One gear is to serve in seven places of a toy rover's three small gearboxes, stepping down 3:1 wherever a pinion drives it; 350,000 are needed a year. It spins freely on a fixed 2.0 mm steel pin between bosses 6.25 mm apart, is driven by a 12-tooth pinion of module 0.5 with a +0.3 profile shift, and drives the next copy of itself or, last in two of the gearboxes, an output gear with an equal wheel, all at 12.0 mm centres, with successive gears stepped 3.2 mm along their pins. In one gearbox it also meets a worm of module 0.5 and a 48-tooth gear at 15.0 mm; the highest tooth force is about 4 N, the highest speed about 4,300 rpm, and the cases are closed and greased.

A ratio of 3:1 against a 12-tooth pinion means 36 teeth, and because copies drive each other, this gear carries a 12-tooth pinion of its own. Below 17 teeth a standard 20 degree tooth is undercut; a shift of (17 - 12) / 17, or 0.3, cures that. The wheel gets -0.3, so the centres stay at 12.0 mm.

The wheel is 2.5 mm thick and the whole gear 6 mm long. The pinion's free 3.5 mm cover the next wheel's 2.5 mm at a step of 3.2 mm, with room to spare at both ends. At 4 N the pinion's root stress is about 4 / (2.5 x 0.5 x 0.25) = 13 MPa.

Acetal suits this stress and runs quietly on steel. The 2.15 mm bore leaves about 1.4 mm of wall under the pinion's teeth and is chamfered at both ends. Wheel and pinion draw from the same mould half, which keeps them concentric.

The model, in CadQuery:

```python
"""Reduction gear."""

import math
import cadquery as cq

LEAD_IN = 0.3
MODULE, WHEEL_TEETH, PINION_TEETH, SHIFT = 0.5, 36, 12, 0.3
BACKLASH = 0.06  # off each tooth
WHEEL_T = 2.5
COMPOUND_L = 6
PIN_BORE = 2.15


def polar(r, degrees):
    return r * math.cos(math.radians(degrees)), r * math.sin(math.radians(degrees))


def teeth(module, count, shift=0.0):
    """An involute gear's outline, 20 degrees, with a tooth on +x."""
    pressure, pitch = math.radians(20), module * count / 2
    base, root, tip = pitch * math.cos(pressure), pitch - module * (1.25 - shift), pitch + module * (1 + shift)
    thick = module * (math.pi / 2 + 2 * shift * math.tan(pressure)) - BACKLASH
    involute = lambda a: math.tan(a) - a
    half = lambda r: math.degrees(thick / 2 / pitch + involute(pressure) - involute(math.acos(min(base / r, 1))))
    middle = (base + tip) / 2
    outline = cq.Workplane("XY")
    for k in range(count):
        at = lambda r, way: polar(r, k * 360 / count + way * half(r))
        outline = outline.lineTo(*at(root, -1)) if k else outline.moveTo(*at(root, -1))
        outline = (
            outline.lineTo(*at(base, -1))
            .threePointArc(at(middle, -1), at(tip, -1))
            .lineTo(*at(tip, 1))
            .threePointArc(at(middle, 1), at(base, 1))
            .lineTo(*at(root, 1))
        )
    return outline.close()


wheel = teeth(MODULE, WHEEL_TEETH, -SHIFT).extrude(WHEEL_T)
pinion = teeth(MODULE, PINION_TEETH, SHIFT).extrude(COMPOUND_L)

gear = wheel.union(pinion).faces(">Z").workplane(origin=(0, 0, 0)).hole(PIN_BORE)

# The chamfers at the bore's two mouths, whose edges are centred on the axis
mouths = cq.selectors.BoxSelector((-0.1, -0.1, -1), (0.1, 0.1, COMPOUND_L + 1))
result = gear.edges(mouths).chamfer(LEAD_IN)
```
